Design the shaft that a boat's rudder turns on. Heights are from the underside of its lower bush.

Both bushes are acetal with 12 mm bores: one from 0 to 13 mm, the other from 122 to 135. Two blade clamps and a tiller, all with 12 mm bores, sit between them. Each is held by a 4 mm spring pin across the boat, at 20, 87 and 115.8 mm. The shaft is pushed down from above through all five.

The blade feels 60 N sideways, 175 mm below the datum. The steering link pushes the tiller sideways with up to 305 N at 105.8 mm, and brings 10 N m of torque. Helm is 35° each way, in salt spray and splash. Quantity: 120 a year.

Everything goes on from one end, so the shaft has one plain diameter with no shoulders. Clamps and tiller locate it endwise.

It is 11.9 mm across, ground, which gives 0.1 mm of running clearance in the acetal. At 136 mm long it fills both bushes. The ends have 0.5 mm chamfers so that they don't scrape the bores. Three 4 mm holes are drilled across in a jig, so the blade lines up with the tiller.

The pin holes make the weakest section, about 71 mm³ in bending. The blade gives 3.7 N m at the upper clamp. The link's full push adds at most 6.5 N m at the tiller. Even summed at one hole, which overstates it, that is 144 MPa. The torque adds 42 MPa in shear, which makes 161 MPa combined. 316 yields at about 205 and resists salt. Aluminium would wear in the bushes once its coating had gone.

The model, in OpenSCAD:

```openscad
// Rudder stock.

$fn = 96;

BREAK = 0.5;
BEAM = 30;
BEAM_Z = 750;
BEAM_TOP = BEAM_Z + BEAM / 2;
GUDGEON_Z = 650;
STOCK_D = 12;
STOCK_PLAY = 0.1;
STOCK_PIN = 4;
STOCK_ENDS = [640, 776];
BUSH_FLANGE_T = 3;
END_PLAY = 0.2;
TILLER_T = 12;
HUB_R = 12;
TILLER_Z = BEAM_TOP - BUSH_FLANGE_T - END_PLAY - TILLER_T;
CLAMP_T = 14;
CLAMP_ZS = [GUDGEON_Z + BUSH_FLANGE_T, 720];

stock_pin_heights = [
    for (z = CLAMP_ZS) z + CLAMP_T / 2,
    TILLER_Z + TILLER_T / 2
];

// A round bar that stands on the origin, with both ends chamfered.
module bar(d, length, c) {
    r = d / 2;
    rotate_extrude()
        polygon([
            [0, 0], [r - c, 0], [r, c],
            [r, length - c], [r - c, length], [0, length]
        ]);
}

// A cross pin's hole, in a hub or in the stock.
module pin_hole(z) {
    translate([0, 0, z])
        rotate([90, 0, 0])
            cylinder(d = STOCK_PIN, h = 2 * HUB_R, center = true);
}

difference() {
    bar(STOCK_D - STOCK_PLAY, STOCK_ENDS[1] - STOCK_ENDS[0], BREAK);
    for (z = stock_pin_heights)
        pin_hole(z - STOCK_ENDS[0]);
}
```
